One piece must join everything that meets at the tail end of a survey drone's plastic cone. Datum: the cone's end face and the tailplane's middle plane, in mm; 60 a year.

- Cone inside: 82 × 90 at 147 ahead, 67 × 67 at the end; open above 11.5 down from 137 ahead.
- Two 8 longerons, 24 to each side, 66 down, end 116 ahead.
- Tailplane: symmetric section, 140 chord, 18 thick, from 136 ahead; M4 screws from above at 116 and 22 ahead; fixed plug, 8 × 5.5, at 91, whose socket, of the same size, hangs on a loose lead from the cone.
- Fin spar: 8 diameter, top end 47 ahead and 18 down, leaning 4.6 degrees forward as it descends through the belly. Rudder lead: through a 12 hole in the belly, 89 ahead.
- Firewall: 3 thick, flush with the end; four M3 screws on a 59 circle, on the diagonals, 37 down.
- Loads: 220 N up the fin at landing, 60 N of thrust, 60 N on the tailplane.
- Motor leads and air pass through.

Several attachments at odd angles inside a tapering cone suit powder printing in PA12: no tool, and material only where a joint needs it.

The body is a 1.4 mm lining bonded to the skin, so loads spread over its area. Its roof fills the cone's opening and is shaped to the tailplane's underside, so the tailplane lies in a cradle and the screws only hold it down.

The longerons enter bores 8.3 mm wide, bonded over 31 mm and tied to the lining by 2 mm webs. The fin spar is held at its top and again at the belly, which gives a couple against sideways loads. Bosses of 11 mm take M4 inserts for the tailplane; 10 mm ones take M3 inserts for the firewall, against which the lining ends 3 mm short of the cone.

The socket's opening is 4 mm over size, so it can be joined by hand. A 74 × 30 mm window in each side takes out lining between the joints.

The part in build123d (millimetres):

```python
"""Tail saddle. Lines the cone's end and closes its notch; it ties the longerons to the tailplane's screws, the fin's spar and the firewall.

Drawn where it stands in the drone: y runs aft and z up, the cone's end face is y = 1044 and the tailplane's middle plane z = -46."""

import math
from bisect import bisect
from collections import namedtuple
from functools import cache
from itertools import accumulate
from build123d import *

PITCH = 4
DATUM_HEIGHT = 428
STANCE = Pos(0, 0, DATUM_HEIGHT) * Rot(-PITCH, 0, 0)
SIDES = {"Left": 1, "Right": -1}
BOND = 0.15  # glue line
LEAD_IN = 0.4
SEAM = 0.09  # clearance between the roof and the tailplane
INSERTS = {3: (4, 6), 4: (5, 8)}  # heat-set inserts by their thread: outside diameter and length
POD_WALL = 1.5
POD_ROOM = POD_WALL + BOND
ROOF = 1.5  # draft of top and belly toward the centre seam
POD = [(-447, 5, -106, -109, -112, 2.0, 2.0, 0),
       (-445, 16, -100, -108, -119, 2.0, 2.0, 0),
       (-440, 28, -94, -106, -128, 2.0, 2.0, 1),
       (-430, 43, -84, -103, -140, 1.9, 2.0, 2),
       (-410, 61, -68, -96, -155, 1.9, 2.1, 4),
       (-380, 77, -48, -85, -167, 1.8, 2.6, 7),
       (-335, 91, -26, -70, -173, 1.8, 3.3, 10),
       (-275, 101, -5, -55, -176, 1.8, 4.0, 12),
       (-200, 109, 12, -40, -176, 1.8, 4.4, 13),
       (-120, 113, 24, -27, -176, 1.9, 4.6, 14),
       (-40, 115, 33, -15, -176, 2.2, 4.6, 14),
       (40, 115, 38, -8, -176, 3.2, 4.6, 14),
       (130, 115, 36, -8, -175, 3.8, 4.6, 14),
       (230, 113, 24, -20, -173, 3.8, 4.4, 14),
       (320, 102, 7, -38, -169, 3.4, 4.0, 12),
       (400, 82, -10, -54, -164, 3.0, 3.6, 9),
       (520, 59, -30, -72, -157, 2.7, 3.0, 5),
       (660, 48, -44, -85, -150, 2.6, 2.7, 2),
       (820, 44, -47, -88, -144, 2.7, 2.5, 1),
       (930, 42, -45, -86, -137, 2.8, 2.4, 0),
       (1000, 38, -46, -84, -127, 2.5, 2.2, 0),
       (1044, 35, -48, -83, -118, 2.1, 2.1, 0)]
CONE_END = POD[-1][0]
Hatch = namedtuple("Hatch", "frame length way window")
CORNER_R = 10.5
LONGERON_X, LONGERON_Z, LONGERON_D = 24, -112, 8
Wedge = namedtuple("Wedge", "chord half middle edge")  # the straight rear part of a section
FLAP_WEDGE = Wedge(34, 5.2, 0, 1.1)
Tube = namedtuple("Tube", "y z outer inner start end")
PUSH_Z = -83
FIREWALL = 3
CROSS_CIRCLE = 59
SLEEVE_WALL, LONGERON_END = 1.4, 928  # the tail saddle lines the cone and takes the longerons
TAIL_Z = -46
TAIL_THICK = 0.13
TAIL_END = 512
TAIL = Pos(0, 0, TAIL_Z)
TAIL_PLAN = [(0, 908, 140), (TAIL_END, 924, 96)]
TAIL_NOTCH = (907, -57.5)
TAIL_SCREWS = {"Front": (928, -35, -54.5, 25), "Rear": (1022, -41, -51, 16)}  # y, seat, insert, length
TAIL_LEAD_Y = 953
TAIL_PLUG = (8, 5.5, 7)
FIN_LEAD_D = 12
FIN_SWEEP = 8.6
FIN_SPAR = Tube(-20, 0, 8, 6, -98, 160)  # along the rudder's hinge line
Surface = namedtuple("Surface", "wedge length hinges horn reach drop throw rod screw")
RUDDER = Surface(FLAP_WEDGE, 174, (14, 160), 34, 66, -4.2, 25, 60, 12)
RUDDER_TOP = (995, 195)
SERVO_LEAD = 10.5
CUT = Mode.SUBTRACT
FLIP = Rot(180, 0, 0)


def quadrant(y, half, chine, edge, fullness, lean, roof, draft):
    """A quarter of a section, from the centre plane to the chine."""
    high, way = abs(edge - chine), math.copysign(1, edge - chine)
    lean, fall = lean + high * math.tan(math.radians(draft)), min(half * math.tan(math.radians(roof)), high / 3)
    turns = [k * math.pi / 400 for k in range(201)]
    shares = [(max(math.sin(t), 0) ** (2 / fullness), max(math.cos(t), 0) ** (2 / fullness) * (k < 200)) for k, t in enumerate(turns)]
    fine = [Vector((half - lean * up) * out, y, chine + way * (high - fall * out) * up) for out, up in shares]
    run = [0, *accumulate((b - a).length for a, b in zip(fine, fine[1:]))]
    spots = [(bisect(run, s := run[-1] * k / 7) - 1, s) for k in range(1, 7)]
    points = [fine[0], *(fine[i] + (fine[i + 1] - fine[i]) * ((s - run[i]) / (run[i + 1] - run[i])) for i, s in spots), fine[-1]]
    ways = [Vector(half - lean, 0, -way * fall), Vector(lean, 0, -way * (high - fall))]
    return Edge.make_spline(points, [w.normalized() * run[-1] / 7 for w in ways], parameters=list(range(8)), scale=False)


def even(rows, count):
    """Rows at even steps, on curves that pass through the given ones without overshoot."""
    steps = [math.hypot(b[0] - a[0], 4 * max(abs(b[i] - a[i]) for i in (1, 2, 4))) for a, b in zip(rows, rows[1:])]
    rates = [[(v - u) / h for u, v in zip(a, b)] for a, b, h in zip(rows, rows[1:], steps)]
    slopes = [rates[0], *([2 * p * q / (p + q) if p * q > 0 else 0 for p, q in zip(a, b)] for a, b in zip(rates, rates[1:])), rates[-1]]
    out = []
    for i in range(count):
        s, k = i * sum(steps) / (count - 1), 0
        while k < len(steps) - 1 and s > steps[k]:
            s, k = s - steps[k], k + 1
        t, h = s / steps[k], steps[k]
        out.append([(1 + 2 * t) * (1 - t) ** 2 * a + t * (1 - t) ** 2 * h * p + t * t * (3 - 2 * t) * b + t * t * (t - 1) * h * q
                    for a, b, p, q in zip(rows[k], rows[k + 1], slopes[k], slopes[k + 1])])
    return out


def row_at(rows, x):
    """The row at x, on straight lines between the given ones and past their ends."""
    a, b = next(((a, b) for a, b in zip(rows, rows[1:]) if x <= b[0]), rows[-2:])
    return [u + (v - u) * (x - a[0]) / (b[0] - a[0]) for u, v in zip(a, b)]


def fuller(fullness, half, high, wall):
    """The fullness that keeps a wall even round the corner of a quarter section."""
    if min(half, high) < 8:
        return fullness
    share = 2 ** (-1 / fullness)
    return -1 / math.log2(share + wall * (share * (half + high) - math.hypot(half, high)) / (2 * half * high))


def inset(rows, wall, count, open_end):
    """The rows of the room that lies one wall inside the given rows."""
    fine, curves = even(rows, 10 * count), {}
    for i, way in ((1, 1), (2, 1), (4, -1)):
        normals = [Vector(-way * (b[i] - a[i]), way * (b[0] - a[0])).normalized() for a, b in zip([fine[0], *fine], [*fine[1:], fine[-1]])]
        curves[i] = [(r[0] - wall * n.X, r[i] - wall * n.Y) for r, n in zip(fine, normals)]
    first, last = rows[0][0] + wall, rows[-1][0] + (1 if open_end else -wall)
    ys = [first + (r[0] - rows[0][0]) * (last - first) / (rows[-1][0] - rows[0][0]) for r in even(rows, count)]
    return [[row_at(curves[i], y)[1] if i in curves else v for i, v in enumerate(row_at(fine, y))] for y in ys]


def hull(rows, wall, count, roof=0, draft=0, open_end=False):
    """A smooth body along y through rows; with a wall, the room inside it."""
    wires = []
    for y, half, top, chine, bottom, above, below, lean in inset(rows, wall, count, open_end) if wall else even(rows, count):
        if min(half, top - chine, chine - bottom) > 0.8:
            above, below = fuller(above, half, top - chine, wall), fuller(below, half - lean, chine - bottom, wall)
            left = [quadrant(y, half, chine, top, above, 0, roof, draft), quadrant(y, half, chine, bottom, below, lean, roof, draft)]
            wires.append(Wire([*left, *(e.mirror(Plane.YZ) for e in left[::-1])]))
    return Solid.make_loft(wires)


@cache
def pod(wall=0):
    return hull(POD, wall, 48, roof=ROOF, open_end=True)


FOIL_SHARES = (0, 0.01, 0.04, 0.1, 0.2, 0.35, 0.52, 0.74, 1)


def foil_side(lead, chord, thick, camber, wedge, way, wall=0, seam=0):
    """One side of a four-digit aerofoil: its curve to the hinge line, that curve's end, and the end of the straight wedge."""
    front, heights = chord - wedge.chord, []
    for share in FOIL_SHARES:
        s = share * front / chord
        depth = 5 * thick * (0.2969 * s**0.5 - 0.126 * s - 0.3516 * s**2 + 0.2843 * s**3 - 0.1015 * s**4)
        line = camber * (s * (0.8 - s) / 0.16 if s < 0.4 else (0.2 + s * (0.8 - s)) / 0.36)
        heights.append((line + way * depth) * chord)
    miss = wedge.middle + way * wedge.half - heights[-1]
    points = [Vector(0, lead + share * front, z + miss * share**3 if share else way * seam) for share, z in zip(FOIL_SHARES, heights)]
    edge, steps = Vector(0, lead + chord, way * wedge.edge), [math.sqrt(share) for share in FOIL_SHARES]
    slope = (edge - points[-1]).normalized()
    spline = lambda p: Edge.make_spline(p, [Vector(0, 0.05, way) * abs(p[1].Z) / steps[1], slope * 2 * front], parameters=steps, scale=False)
    if wall:
        curve = spline(points)
        normals = [Vector(0, -1, 0), *(Vector(way, 0, 0).cross(curve.tangent_at(p)) for p in points[1:])]
        points, edge = [p - n * wall for p, n in zip(points, normals)], edge - Vector(0, 0, way * wall)
    return spline(points), points[-1], edge


def foil(x, lead, chord, thick, camber, wedge, wall=0, height=0, roll=0):
    """A closed aerofoil section across x; with a wall, the room inside it, which stops short of the trailing edge."""
    (top, a, b), (bottom, d, c) = (foil_side(lead, chord, thick, camber, wedge, way, wall) for way in (1, -1))
    if wall > 0:
        reach = min(0.7, 0.8 * (a.Z - d.Z) / (a.Z - d.Z - b.Z + c.Z))
        b, c = a + (b - a) * reach, d + (c - d) * reach
    return Wire([top, Edge.make_line(a, b), Edge.make_line(b, c), Edge.make_line(c, d), bottom]).moved(Pos(x, 0, height) * Rot(0, -roll, 0))


def tail_foil(x, wall=0):
    return foil(x, *row_at(TAIL_PLAN, abs(x))[1:], TAIL_THICK, 0, FLAP_WEDGE, wall)


@cache
def tailplane(wall=0, past=0):
    return Solid.make_loft([tail_foil(x, wall) for x in (-TAIL_END - past, 0, TAIL_END + past)], ruled=True)


def slab(x0, x1, y0, y1, z0, z1):
    """A block between limits."""
    return Solid.make_box(abs(x1 - x0), abs(y1 - y0), abs(z1 - z0), Plane((min(x0, x1), min(y0, y1), min(z0, z1))))


def rod(at, d, low, high):
    """A cylinder on the z axis of a place."""
    return Solid.make_cylinder(d / 2, high - low, Plane((0, 0, low))).moved(at)


def along(tube):
    """The axis of a spanwise tube, as the z axis of a place."""
    return Pos(0, tube.y, tube.z) * Rot(0, 90, 0)


def ring(d):
    """Four places on a bolt circle, on the diagonals."""
    return [Rot(0, 0, 45 + 90 * k) * Pos(d / 2, 0) for k in range(4)]


def insert_hole(at, thread, depth):
    """The hole for a heat-set insert, with its lead-in, down the z axis of a place."""
    r = INSERTS[thread][0] / 2
    return Solid.revolve(Face(Wire.make_polygon([(0, 0, 3), (r + LEAD_IN, 0, 3), (r + LEAD_IN, 0, 0), (r, 0, -LEAD_IN), (r, 0, -depth), (0, 0, -depth)])), 360, Axis.Z).moved(at)


RUDDER_LINE = STANCE.inverse() * Pos(0, *RUDDER_TOP) * Rot(-FIN_SWEEP, 0, 0) * Rot(0, 90, 0)
PUSHER = Pos(0, CONE_END, PUSH_Z) * Rot(-90, 0, 0)
FIREWALL_SEATS = [PUSHER * at * Pos(0, 0, -FIREWALL) for at in ring(CROSS_CIRCLE)]
FIN_LEAD = RUDDER_LINE * Pos(0, SERVO_LEAD - RUDDER.reach, 0) * Rot(0, -90, 0)


def hatch_outline(hatch, grow=0, deeper=0):
    """A hatch's opening seen from the side, on the centre plane."""
    with BuildSketch(Plane(hatch.frame * Rot(0, 90, 90))) as outline:
        with Locations((hatch.length / 2, -deeper)):
            RectangleRounded(hatch.length + 2 * grow, 80, CORNER_R + min(grow, 0), align=(Align.CENTER, Align.MIN))
    return outline.sketch


def tail_notch_outline(grow=0):
    return hatch_outline(Hatch(Pos(0, *TAIL_NOTCH), CONE_END - TAIL_NOTCH[0] + 30, 1, None), grow, grow)


def sideways(outline):
    """An outline carried through the fuselage from side to side."""
    return Solid.extrude(outline.face().moved(Pos(-150, 0, 0)), (300, 0, 0))


def fin_holes():
    """Where the fin's spar and the rudder's lead pass the belly: place, diameter, and reach to each side of the place."""
    return [(RUDDER_LINE * Pos(-38, FIN_SPAR.y) * Rot(0, 90, 0), FIN_SPAR.outer + 2 * BOND, 14), (FIN_LEAD * Pos(0, 0, 36) * FLIP, FIN_LEAD_D, 14)]


def tail_plug_seat(low, high, play=BOND):
    x, y = (size / 2 + play for size in TAIL_PLUG[:2])
    return slab(-x, x, TAIL_LEAD_Y - y, TAIL_LEAD_Y + y, low, high)


FIN_SPAR_AXIS = RUDDER_LINE * along(FIN_SPAR)

(start, floor), front, back = TAIL_NOTCH, TAIL_NOTCH[0] - 10, CONE_END - FIREWALL
sockets = [Pos(side * LONGERON_X, front, LONGERON_Z) * Rot(-90, 0, 0) for side in SIDES.values()]
solid = [slab(-50, 50, front, back, floor - 2, 0), *(rod(at, 10, -13, 0) for at in FIREWALL_SEATS),
         *(rod(at, LONGERON_D + 4, 0, LONGERON_END - front + 3) for at in sockets),
         *(slab(side * LONGERON_X, side * 50, front, LONGERON_END, LONGERON_Z - 1, LONGERON_Z + 1) for side in SIDES.values()),
         *(slab(side * LONGERON_X - 1, side * LONGERON_X + 1, front, LONGERON_END, -150, floor) for side in SIDES.values())]
with BuildPart() as saddle:
    add(pod(POD_ROOM) & slab(-50, 50, front, back, -150, 0))
    add(pod(POD_ROOM + SLEEVE_WALL).cut(*solid), mode=CUT)
    with BuildSketch(Plane.YZ):
        with Locations(((LONGERON_END + back) / 2 - 4, PUSH_Z - 6)):
            SlotOverall(74, 30)
    extrude(amount=50, both=True, mode=CUT)
    add(pod() & sideways(tail_notch_outline(-0.2)))
    add([rod(Pos(0, y), 11, insert - 11, floor) for y, _, insert, _ in TAIL_SCREWS.values()])
    add(rod(FIN_SPAR_AXIS, 14, FIN_SPAR.start - 9, FIN_SPAR.start + 16))
    add(tailplane(-SEAM).moved(TAIL), mode=CUT)
    add(slab(-50, 50, TAIL_PLAN[0][1] + 1, CONE_END + 9, TAIL_Z - 0.6, 0), mode=CUT)
    add(rod(FIN_SPAR_AXIS, FIN_SPAR.outer + 2 * BOND, FIN_SPAR.start, FIN_SPAR.start + 20), mode=CUT)
    add([rod(at, d, -reach, reach) for at, d, reach in fin_holes()], mode=CUT)
    add([rod(at, LONGERON_D + 2 * BOND, 0, LONGERON_END - front + 1) for at in sockets], mode=CUT)
    add([insert_hole(Pos(0, y, insert), 4, 12) for y, _, insert, _ in TAIL_SCREWS.values()], mode=CUT)
    add([insert_hole(at, 3, 9) for at in FIREWALL_SEATS], mode=CUT)
    add(tail_plug_seat(-100, 0, 2), mode=CUT)  # the socket hangs on its lead, and is plugged in by hand

result = saddle.part
```
